Design the piece that passes all thrust from an actuator's screw to its two bearings: 11,350 N in either direction, standing, and 2,250 N while turning at up to 176 rpm.

The screw's journal is 12.62 mm in diameter, with a 4.98 mm cross hole for a hardened pin, 5 × 24 mm. That hole's axis is the datum. A shoulder on the screw faces you 6.2 mm ahead; it must not share the load, or the pin's position would be doubtful.

The bearings run in a 26.2 mm pocket, between a seat 11.2 mm behind the datum and a plate 11.4 mm ahead. Each bearing with its two loose hardened washers is 5.2 mm thick and up to 25.4 mm across. Leave 0.2 mm of end play. Greased, enclosed, 20,000 a year.

The length follows from the pocket: 22.6 mm less two bearings of 5.2 mm and 0.2 mm of play leaves 12 mm. With the cross hole in the middle, the front face stops 0.2 mm short of the screw's shoulder, so the pin alone places the hub and carries the load.

The outside is 25.4 mm, as wide as the larger bearing washer and 0.4 mm clear of the pocket all round. It also gives the 24 mm pin, less its chamfered ends, about 5.1 mm of seat on each side: 11,350 N / (2 × 5.1 × 5) is about 220 MPa. Pre-hardened 42CrMo4 bears that without later heat treatment, and the loose washers provide the hard running faces.

It is turned with a 12.7 mm bore, then cross-drilled, reamed to 5.02 mm and countersunk, so that the pin enters easily and stays tight in the screw.

CAD program (CadQuery, mm):

```python
"""Thrust hub. Pinned on the bench, just clear of the journal's shoulder; it carries all thrust to the needle bearings. z = 0 on its rear face, 6 mm behind the cross hole's axis"""

import cadquery as cq

CHAMFER = 0.5
TIGHT = 0.02  # the pin's hole is reamed this much over size here, and as much under size in the screw
JOURNAL = 12.7
THRUST_COLLAR = 14.3
PULL_BEARING = (THRUST_COLLAR, 25.4)
THRUST_HUB_D = PULL_BEARING[1]
THRUST_HUB_L = 12
CROSS_PIN = 5
CROSS_SINK = 0.3

hub = (
    cq.Workplane("XY")
    .circle(THRUST_HUB_D / 2)
    .circle(JOURNAL / 2)
    .extrude(THRUST_HUB_L)
    .edges("%CIRCLE")
    .edges(cq.selectors.RadiusNthSelector(-1))
    .chamfer(CHAMFER)
    .edges("%CIRCLE")
    .edges(cq.selectors.RadiusNthSelector(0))
    .chamfer(0.3)
)

# the cross hole, sunk from both sides
for plane, x in (("YZ", THRUST_HUB_D / 2), ("ZY", -THRUST_HUB_D / 2)):
    hub = (
        hub.copyWorkplane(cq.Workplane(plane, origin=(x, 0, THRUST_HUB_L / 2)))
        .pushPoints([(0, 0)])
        .cskHole(CROSS_PIN + TIGHT, CROSS_PIN + TIGHT + 4 * CROSS_SINK, 90, depth=THRUST_HUB_D / 2)
    )

result = hub
```
